The arm ends in a face for tools, and this piece is that face. Distances run outward from the last joint's seam.

Behind it: an output flange, 82.9 mm across, from 1 to 11 mm. It has eight radial M3 threads at 5.5 mm, the first at 22.5°, and a 3 mm pin standing 2.5 mm out at 11.25°. A rubber band, 89.6 mm inside, is glued over the screws. It ends 9.5 mm past the seam and bridges it: its lip reaches 4.2 mm behind the seam and rubs on the wrist. The wrist is 92 mm across.

In front: ISO 9409-1-50-4-M6 at 49 mm, with its dowel at 0°. A panel socket for data, M8 x 1 and 8 mm deep under a flat 11 mm collar, goes in the side at 180°, with its lead coming from the joint.

The joint twists with up to 70 N m, and tool and fruit tip it with about 9 N m. No water may get into the arm here, even with no tool fitted. We need 50 a year.

The piece must seal, so the face is closed: the centring recess, threads and dowel hole are all blind. That sets the end plate's thickness. M6 threads 10 mm deep, with their drill points 2 mm deeper, leave 3 mm in a 15 mm plate. The 31.5 mm recess, 7 mm deep, leaves 8 mm.

It is a cup, turned from 6061 and then milled, drilled and tapped. The outside is 92 mm like the wrist, so tools centre in the recess only. The mouth is bored 83 mm to slide over the output flange and stops on a 3 mm shoulder at 11 mm. Eight countersunk M3 hold it, each with 70 / 0.0415 / 8 = 210 N at the full twist, and a notch takes the pin. A 1.2 mm step beds the band over the heads.

Past the shoulder the wall is 7.5 mm, which gives the data socket a good thread. It sits at 22 mm, midway between shoulder and end plate, where its lead has most room. But its hole runs through into the arm, and on the bare round wall the flat collar would stand 0.33 mm off at its sides and not seal. So the hole has a spot face 12 mm across and 0.5 mm deep, which leaves 7 mm of thread, and the socket goes in with thread sealant.

CAD program (CadQuery, mm):

```python
"""Tool flange. z runs outward from the last joint's seam; the cup's rim lies at 1. Recess, face threads and dowel hole are blind, so that the face closes the arm; the data socket's hole runs through, under a spot face for its collar."""

import cadquery as cq

PITCH = {2: 0.4, 2.5: 0.45, 3: 0.5, 4: 0.7, 5: 0.8, 6: 1, 8: 1.25, 10: 1.5}
CLEAR = {2: 2.4, 2.5: 2.9, 3: 3.4, 4: 4.5, 5: 5.5, 6: 6.6, 8: 9, 10: 11}
FLAT_HEAD, FLAT_SUNK = 2.24, 0.25  # ISO 10642: head over thread; how far it lies below the face
LEAD = 0.5  # lead-in chamfer
FLANGE_L = 125
J6_SEAM = 76
SEAM_GAP = 1
BAND_SUNK = 1.2
FLANGE_T, ISO_CIRCLE, ISO_RECESS, ISO_DOWEL, ISO_DEPTH, TOOL_SOCKET_Z = 15, 50, 31.5, 6, 7, 22  # ISO 9409-1-50-4-M6
SOCKET_FACE = (12, 0.5)  # spot face under the data socket's flat collar: diameter, depth
radius, band, seam, bolts, m = 46, 9, 19, 8, 3
hub, hub_top, radial_z = 83, 30, 24.5
CLOCK_PIN = (3, 12)
CLOCK_PLAY = 0.1


def tapped(body, m, depth):
    """Four blind threads in the face, with their core holes two pitches deeper."""
    for d, deep in ((m, depth), (m - PITCH[m], depth + 2 * PITCH[m])):
        body = (
            body.faces(">Z").workplane(origin=(0, 0, face))
            .polarArray(ISO_CIRCLE / 2, 45, 360, 4)
            .hole(d, deep)
        )
    return body


def countersunk(m, depth, origin):
    """A cutter for a countersunk screw that looks along +x."""
    mouth = FLAT_HEAD * m / 2 + FLAT_SUNK
    return (
        cq.Workplane("XY", origin=origin)
        .polyline([(0.5, 0), (0.5, mouth + 0.5), (CLEAR[m] / 2 - mouth, CLEAR[m] / 2), (-depth, CLEAR[m] / 2), (-depth, 0)])
        .close()
        .revolve(360, (0, 0), (1, 0))
    )


face = FLANGE_L - J6_SEAM
r, bore, top = radius, hub / 2, hub_top - seam
step = r - BAND_SUNK
screw_z = radial_z - seam

# The cup, with the step for the rubber band
flange = (
    cq.Workplane("XZ")
    .polyline([
        (bore, SEAM_GAP + LEAD), (bore + LEAD, SEAM_GAP),
        (step, SEAM_GAP), (step, SEAM_GAP + band), (r, SEAM_GAP + band),
        (r, face - 1.5), (r - 1.5, face),
        (ISO_RECESS / 2 + LEAD, face), (ISO_RECESS / 2, face - LEAD),
        (ISO_RECESS / 2, face - ISO_DEPTH), (0, face - ISO_DEPTH),
        (0, face - FLANGE_T), (bore - 3, face - FLANGE_T), (bore - 3, top), (bore, top),
    ])
    .close()
    .revolve(360, (0, 0), (0, 1))
)

# The ring of screws that holds the link on the output flange
screw = countersunk(m, step - bore + 1, (step, 0, screw_z))
for k in range(bolts):
    flange = flange.cut(screw.rotate((0, 0, 0), (0, 0, 1), 180 / bolts + 360 * k / bolts))

# The notch for the pin that clocks the link
notch = (
    cq.Workplane("XY", origin=(bore, 0, screw_z + CLOCK_PIN[0] / 2 + LEAD))
    .rect(2 * (r - bore), CLOCK_PIN[0] + CLOCK_PLAY)
    .extrude(-band)
    .rotate((0, 0, 0), (0, 0, 1), 90 / bolts)
)
flange = flange.cut(notch)

# Face threads and dowel hole
flange = tapped(flange, 6, 10)
flange = (
    flange.faces(">Z").workplane(origin=(0, 0, face))
    .pushPoints([(ISO_CIRCLE / 2, 0)])
    .hole(ISO_DOWEL, ISO_DEPTH)
)

# Data socket, with its spot face
socket_hole = cq.Workplane("YZ", origin=(-(bore - 4), 0, TOOL_SOCKET_Z)).circle(8 / 2).extrude(-(r - bore + 5))
spot_face = cq.Workplane("YZ", origin=(-(r - SOCKET_FACE[1]), 0, TOOL_SOCKET_Z)).circle(SOCKET_FACE[0] / 2).extrude(-2)
flange = flange.cut(socket_hole).cut(spot_face)

result = flange
```
